This deck joins the chassis of an indoor robot to everything above it; positions are (x, y) in mm, forward from the drive axis and to the left of the middle, and 1,000 are needed a year. It rests on M3 standoffs at (126, ±43), (10, -54) and (-7, 51), carries M3 posts for an upper deck at (87, ±45) and (-31, ±59), and M2.5 lidar posts at (119.5, ±17.5) and (46.5, 0). Below it a live circuit board hangs from M2.5 posts at (-39, ±39) and (5, ±39), with a 33 x 5 header at (-17, 39) whose pins end 6.5 under the deck and must take plugs from above; 3 mm leads pass through near (0, 13) and (78, -25), and a push on the upper deck can load a rear post with 13 N. A computer stands lower down, from (0, -4) to (100, 76), and its heat sink, from (23.5, 0) to (82.5, 39), ends 5.5 under the deck.

A live board hangs close beneath, so the deck should insulate. All its features are through-holes, which makes it one laser-cut sheet of 4 mm cast acrylic with no bending or tapping.

The largest moment comes from 13 N on the right rear post, 41 mm behind its standoff: 533 N mm. Beside the large window about 58 mm of sheet remains there, so the stress is about 3.5 MPa. The left rear post is only 24 mm behind its standoff, which makes 312 N mm, but outside the header's slot just 23.6 mm of sheet carries it. The stress there is the highest, about 5 MPa; cast acrylic breaks at about 70 MPa.

M3 fixings get 3.4 mm holes and M2.5 fixings 3 mm, so no screw wedges in the acrylic.

A 35 x 10 mm slot lies over the header, because a plug on those pins is taller than the 6.5 mm gap. The L-shaped window passes the board's lead, and a 28 x 12 mm one passes the leads near the lidar. All openings have rounded corners, since acrylic cracks from sharp ones. The other slots and holes are spare, for students' own additions. Over the heat sink, these may reach at most 5 mm below the deck.

The spare slots and holes all keep clear of the live board, because a nut dropped through one, or a long screw in it, could short the board. The L-shaped window and the header's slot have to stay open over the board, and some of the spare slots open over the computer, which is live too. So unplug the battery before fitting anything to the deck, and take out whatever drops through before plugging it in again.

The part in CadQuery (millimetres):

```python
"""Lower deck."""

import math
import cadquery as cq

M3_HOLE = 3.2
ACRYLIC = 4
STANDOFFS = [(126, -43), (126, 43), (10, -54), (-7, 51)]  # the left rear one stands behind the computer
FRONT_POSTS = [(87, -45), (87, 45)]
REAR_POSTS = [(-31, -59), (-31, 59)]
DRIVER_AT = (-17, 0)
DRIVER_HOLES = [(x, y) for x in (-22, 22) for y in (-39, 39)]
DRIVER_POSTS = [(DRIVER_AT[0] + x, DRIVER_AT[1] + y) for x, y in DRIVER_HOLES]
HEADER_AT = (0, 39)
HEADER_PAIRS = 13
LIDAR_X = 83.5
LIDAR_FEET = [(36, -17.5), (36, 17.5), (-37, 0)]
SIDES = (-1, 1)  # right, left


def outline(corners):
    """A plate through corners (x, y, radius)."""
    plate = cq.Workplane("XY").polyline([c[:2] for c in corners]).close().extrude(ACRYLIC)
    for x, y, radius in corners:
        plate = plate.edges(cq.selectors.NearestToPointSelector((x, y, ACRYLIC / 2))).fillet(radius)
    return plate


def both_sides(half):
    """The corners of an outline that is symmetric about the x axis, from those of its left half."""
    return half + [(x, -y, radius) for x, y, radius in reversed(half)]


def window(x, y, length, width):
    """A cutter for a rectangular window with rounded corners."""
    return cq.Workplane("XY").center(x, y).rect(length, width).extrude(ACRYLIC).edges("|Z").fillet(1.5)


def slot(start, end, width):
    """A cutter for a slot between the centres of its two round ends."""
    middle = tuple((a + b) / 2 for a, b in zip(start, end))
    angle = math.degrees(math.atan2(end[1] - start[1], end[0] - start[0]))
    return cq.Workplane("XY").center(*middle).slot2D(math.dist(start, end) + width, width, angle).extrude(ACRYLIC)


def holes(points, radius):
    """Cutters for round holes."""
    return cq.Workplane("XY").pushPoints(points).circle(radius).extrude(ACRYLIC)


def make_lower_deck():
    deck = outline(both_sides([
        (136, 21, 1), (145, 21, 1), (144, 49, 6), (134, 60, 6), (110, 67, 2), (103, 59, 2), (86.5, 59, 1.5), (87, 74, 3), (66, 90, 2), (42, 73.5, 2),
        (41.5, 59.5, 1), (35, 59.5, 1), (24, 70, 3), (-38, 72, 6), (-48, 62, 6), (-50, 33, 1.5), (-43, 29, 1.5),
    ]))
    deck = deck.cut(outline([(x, y, 1.5) for x, y in [(-16, -9), (23, -9), (23, 46), (10, 46), (10, 22), (-16, 22)]]))  # the serial lead comes up here
    # plugs reach the header on the board below through this
    deck = deck.cut(window(DRIVER_AT[0] + HEADER_AT[0], DRIVER_AT[1] + HEADER_AT[1], HEADER_PAIRS * 2.54 + 2, 10))
    deck = deck.cut(window(78, -25, 28, 12))  # cable window
    deck = deck.cut(slot((59, 22), (102, 22), 4))
    for s in SIDES:
        for start, end in [((58, 60), (80, 60)), ((58, 73), (76, 73)), ((LIDAR_X + LIDAR_FEET[2][0], 8), (LIDAR_X + LIDAR_FEET[2][0], 28)),
                           ((LIDAR_X + LIDAR_FEET[0][0], 25), (LIDAR_X + LIDAR_FEET[0][0], 35))]:
            deck = deck.cut(slot((start[0], s * start[1]), (end[0], s * end[1]), M3_HOLE))
    spares = [(x, s * y) for x, y in [(42, 44), (2, 61)] for s in SIDES]  # the spare holes keep clear of the live board
    deck = deck.cut(holes(STANDOFFS + FRONT_POSTS + REAR_POSTS + spares, M3_HOLE / 2 + 0.1))
    return deck.cut(holes(DRIVER_POSTS + [(LIDAR_X + x, y) for x, y in LIDAR_FEET], 1.5))


result = make_lower_deck()
```
